A touch screen of 144 x 104 x 10 mm lies behind a window that slopes at 46 degrees, and a bracket must hold it there and press it on a foam seal, 2 mm thick, that should end up 1.4 mm thick despite the tolerances of a moulded housing. From the centre of the screen's back, its four M3 threads lie at ±40 mm across and ±35 mm along the slope, with a 12 x 8 x 4 mm cable socket in the middle; the housing offers four bosses for 2.9 mm thread-forming screws, with level ends facing down, at ±36 mm across: two 49.2 mm ahead and 39.6 mm below, two 63.1 mm behind and 54.0 mm above. It must bear the 30 N static push of IEC 61010-1 on the screen, indoors and dry, and 4,000 are made a year.

The screen slopes but the bosses end level. One strip of sheet with two bends joins them: a sloping web on the screen's back and a level flange at each end. Lasered and bent from 1.5 mm galvanised steel, it needs no tool of its own.

The level flanges also set the seal. Their holes are 4 mm for 2.9 mm screws, so the bracket can slide 0.55 mm either way. On a 46 degree slope that moves the screen 0.55 x sin 46 = 0.4 mm toward or away from its window, which takes up the housing's tolerances.

The web is 94 mm wide. An opening of 60 x 70 mm frees the socket and its plug, and leaves a 17 mm strip on each side. A push of 30 N at the screen's centre bends these with at most 1,070 N mm, so 1,070 / (2 x 17 x 1.5² / 6) = 84 MPa. A push near the screen's edge loads one strip harder, which is to be tested.

CAD program (FreeCAD, mm):

```python
"""Screen bracket. Presses the screen on its seal; wide holes let the squeeze be set.

The origin is the whole product's: the centre of the screen's back lies at (0, -162.3, 119.0), with -Y ahead and +Z up.
"""

import FreeCAD as App
import Part
from FreeCAD import Vector

SCREEN = App.Placement(Vector(0, -171.4, 127.8), App.Rotation(Vector(1, 0, 0), 46))
LAND = 1.2
CLEAR = 3.4
COARSE = 4
SHEET = 1.5
SEAL_GAP = 1.4
DISPLAY, DISPLAY_SCREWS = (144, 104, 10), [(x, y) for x in (-40, 40) for y in (-35, 35)]
DISPLAY_BACK = -LAND - SEAL_GAP - DISPLAY[2]
BRACKET_ENDS = [SCREEN.multVec(Vector(0, v, DISPLAY_BACK)) for v in (-55, 75)]
BRACKET_SCREWS = [Vector(x, end.y + y, end.z) for x in (-36, 36) for end, y in zip(BRACKET_ENDS, (-11, 11))]


def rod(at, d, z0, z1):
    return Part.makeCylinder(d / 2, z1 - z0, Vector(at[0], at[1], z0))


def across(face, x0=-170, x1=170):
    """A side outline (y, z), drawn from x0 to x1."""
    return face.translated(Vector(x0, 0, 0)).extrude(Vector(x1 - x0, 0, 0))


def bent(points, t=SHEET):
    """The section of a sheet that lies left of a line of corners; all bends have an inside radius of t."""
    points = [Vector(0, y, z) for y, z in points]
    left = [Vector(0, a.z - b.z, b.y - a.y).normalize() for a, b in zip(points, points[1:])]
    skins = []
    for skin_at in (0, t):
        skin = []
        start = points[0] + left[0] * skin_at
        for corner, a, b in zip(points[1:], left, left[1:]):
            reach = 2 * t if a.cross(b).x > 0 else -t
            centre = corner + (a + b) * (reach / (1 + a.dot(b)))
            bend = [centre - n * (reach - skin_at) for n in (a, (a + b).normalize(), b)]
            skin.append(Part.LineSegment(start, bend[0]).toShape())
            skin.append(Part.Arc(*bend).toShape())
            start = bend[2]
        skin.append(Part.LineSegment(start, points[-1] + left[-1] * skin_at).toShape())
        skins.append(skin)
    first, last = [Part.LineSegment(points[k], points[k] + left[k] * t).toShape() for k in (0, -1)]
    return Part.Face(Part.Wire(skins[0] + [last] + skins[1][::-1] + [first]))


low, high = BRACKET_ENDS
bracket = across(bent([(high.y + 17, high.z), (high.y, high.z), (low.y, low.z), (low.y - 17, low.z)]), -47, 47)
bracket = bracket.cut([rod(at, COARSE, at.z - 3, at.z + 1) for at in BRACKET_SCREWS])

# The window and the display's screw holes, cut 1 mm past both skins
z0, z1 = DISPLAY_BACK - SHEET - 1, DISPLAY_BACK + 1
window = Part.makeBox(60, 70, z1 - z0, Vector(-30, -35, z0))
window = window.makeFillet(6, [e for e in window.Edges if e.BoundBox.ZLength > 1])
openings = [window] + [rod(at, CLEAR, z0, z1) for at in DISPLAY_SCREWS]
bracket = bracket.cut([s.transformed(SCREEN.toMatrix()) for s in openings])

result = bracket
Part.show(result)
```
